- Locks a removable drone arm in its root block, by hand, and draws it home without play.
- Datum: top of the plate on the block; z up, pin upright.
- Block: M10 thread from z = −2.7 to −14.7, and below the arm's plug an 8.2 mm bore from z = −66 to −73.5.
- The arm's tubular plug crosses the pin between z = −14.7 and −66. Its 8.4 mm cross hole lies 0.1 mm outboard, with a 90° countersink at the top whose inner flank must be pressed near z = −16.
- A fairing's 15 mm bore surrounds the pin up to z = 20, then widens at 20° a side to 16.5 mm at its mouth, z = 22, to lead a seal in. Rain must not pass it.
- The block's rings carry the arm's 180 N m; the pin stops it sliding or turning.
- Must not shake loose. 200 a year.

A plain pin would need clearance, and the arm would rattle. This one wedges. Under its M10 thread a 45° cone narrows to the 8 mm shank at z = −16.3, and presses on the inner flank of the countersink, which pulls the arm inward.

The 14 mm collar starts at z = 0.8, so it never reaches the plate and the cone always bears first. The shank runs down to z = −72.5 through both walls of the plug, with a tapered tip to find the holes.

A groove in the collar, 11 mm at its floor, holds an O-ring that seals the fairing's bore and whose friction keeps the thread from turning back. The 22 mm knob stands 0.5 mm clear of the fairing and is knurled for wet hands.

I turn the pin from titanium: it does not rust on the open deck and weighs little more than half as much as steel.

The part in CadQuery (millimetres):

```python
"""Lock pin. Its knurled knob stands on the deck; an O-ring keeps rain out, and the thread from shaking loose."""

import math
import cadquery as cq

SPAN, POD_Z = 1360, 659
RISE = 5
REACH = SPAN / math.sqrt(2)
T27 = 2.66
DECK = 645
SKIN = 1.5
DECK_STANDOFF = 18
BLOCK_Z = (552, DECK - SKIN - DECK_STANDOFF - T27)
PIN_AT, PIN_D, PIN_THREAD, PIN_COLLAR, KNOB_D, KNOB_Z = 118, 8, 10, 14, 22, (648, 655)

PIN_CONE = 24
PIN_CROSSING = POD_Z - (REACH - PIN_AT) * math.tan(math.radians(RISE))
UPPER_TOP = BLOCK_Z[1] + T27
PIN_TOP, PIN_KNOB, PIN_TIP, PIN_THREAD_END = KNOB_Z[1] - UPPER_TOP, KNOB_Z[0] - UPPER_TOP, BLOCK_Z[0] + 1 - UPPER_TOP, PIN_CROSSING + PIN_CONE - UPPER_TOP
PIN_SEAL, PIN_GROOVE = (11, 2.5), (13, 16.3)
PIN_LIFT = 0.8  # its collar stays this far off the upper plate, so that its cone bears
LOCK_PIN = [(PIN_D / 2 - 0.8, PIN_TIP), (PIN_D / 2, PIN_TIP + 2), (PIN_D / 2, PIN_THREAD_END), (PIN_THREAD / 2, PIN_THREAD_END + 1), (PIN_THREAD / 2, -3),
            (3.9, -3), (3.9, PIN_LIFT), (PIN_COLLAR / 2, PIN_LIFT), (PIN_COLLAR / 2, PIN_KNOB), (KNOB_D / 2 - 0.5, PIN_KNOB), (KNOB_D / 2, PIN_KNOB + 0.5),
            (KNOB_D / 2, PIN_TOP - 0.8), (KNOB_D / 2 - 0.8, PIN_TOP)]

pin = (
    cq.Workplane("XZ")
    .polyline([(0, PIN_TIP), *LOCK_PIN, (0, PIN_TOP)])
    .close()
    .revolve(360, (0, 0), (0, 1))
)
groove = (
    cq.Workplane("XY")
    .workplane(offset=PIN_GROOVE[0])
    .circle(PIN_COLLAR)
    .circle(PIN_SEAL[0] / 2)
    .extrude(PIN_GROOVE[1] - PIN_GROOVE[0])
)

result = pin.cut(groove)
```
